This is the frame of a small sprue gripper. It bolts to the front face of an air cylinder, 26 x 22 mm, which has two M3 threads 19 mm apart across it. That face and the cylinder's axis are the datum. The rod's end piece, 10.5 mm across, is fitted first and moves along the axis. It carries a cross pin of 3 x 10 mm that is pressed in last, 13.4 mm from the face with the jaws open. Two jaws turn on pivots 50 mm out and 8 mm either side of the axis. The pivots are 12.2 mm long with an M3 thread, and the jaws' hubs have 5.5 mm radius. The jaws' tails swing out to 20.3 mm each side. Each pivot carries up to 230 N sideways; 30 N hangs 69 mm from the face. It enters hot moulds. 300 a year.

The jaws' tails must swing out at both sides, so the frame is two cheeks above and below them, open at the sides. I mill it from one piece of 6061, which keeps both cheeks' pivot holes in line, and black-anodise it.

The block is 55.5 x 27 x 18 mm. A 12.2 mm slot leaves cheeks of 2.9 mm and a root 8 mm thick, with 3.1 mm corner radii for the cutter. The pivots fill the slot, and screws through 3.1 mm holes clamp the cheeks onto them, so the jaws stay free. The 30 N load bends the cheeks at the root to about 9 MPa.

An 11 mm bore in the root passes over the rod's end piece, with two M3 holes beside it. A 5 mm hole through both cheeks, 13.4 mm from the face, lets the cross pin be pressed in and out.

CAD program (FreeCAD, mm):

```python
"""Gripper fork."""

import math
import FreeCAD as App
import Part
from FreeCAD import Vector

RIGHT = Vector(1, 0, 0)
UP = Vector(0, 0, 1)
CLEARANCE = {3: 3.4, 4: 4.5, 5: 5.5, 6: 6.6, 8: 9, 10: 11, 12: 13.5}
FORK_W, FORK_H, FORK_GAP, FORK_ROOT, FORK_R, FORK_BORE = 27, 18, 12.2, 8, 3.1, 11
FORK_SCREWS = [(-9.5, 0), (9.5, 0)]
PRESS_HOLE = 5  # the rod's pin is pressed in and out through the cheeks
PIVOT_X = -50
PIVOT_Y = 8
JAW_HUB_R = 5.5
JAW_TAIL = (20, 7)
JAW_OPEN = 16
TOGGLE_L = 18


def on_x(x, points):
    return [Vector(x, y, z) for y, z in points]


def toggle(opening):
    """The rod's pin, from the fork's origin, with the jaw opened by that angle from parallel."""
    tail = App.Rotation(UP, -opening).multVec(Vector(*JAW_TAIL, 0))
    return PIVOT_X + tail.x + math.sqrt(TOGGLE_L**2 - (PIVOT_Y + tail.y) ** 2)


ROD_PIN = toggle(JAW_OPEN)


def slab(x, y, z):
    """A block between two values on each axis."""
    return Part.makeBox(x[1] - x[0], y[1] - y[0], z[1] - z[0], Vector(x[0], y[0], z[0]))


def about(size):
    return -size / 2, size / 2


def bore(shape, points, way, d, depth):
    return shape.cut([Part.makeCylinder(d / 2, depth, p - way * depth, way) for p in points])


end = PIVOT_X - JAW_HUB_R
fork = slab((end, 0), about(FORK_W), about(FORK_H))
corners = [e for e in fork.Edges if abs(e.CenterOfMass.x - end) < 1e-4 and abs(e.CenterOfMass.z) < 1e-4]
fork = fork.makeChamfer(3, corners)

slot = slab((end - FORK_ROOT, -FORK_ROOT), about(FORK_W), about(FORK_GAP))
roots = [e for e in slot.Edges if abs(e.CenterOfMass.x + FORK_ROOT) < 1e-4 and abs(e.CenterOfMass.y) < 1e-4]
fork = fork.cut(slot.makeFillet(FORK_R, roots))

fork = bore(fork, [Vector(0, 0, 0)], RIGHT, FORK_BORE, FORK_ROOT + FORK_R)
fork = bore(fork, on_x(0, FORK_SCREWS), RIGHT, CLEARANCE[3], FORK_ROOT + FORK_R)
fork = bore(fork, [Vector(PIVOT_X, side * PIVOT_Y, FORK_H / 2) for side in (-1, 1)], UP, 3.1, FORK_H)
fork = bore(fork, [Vector(ROD_PIN, 0, FORK_H / 2)], UP, PRESS_HOLE, FORK_H)

result = fork.removeSplitter()
Part.show(result)
```
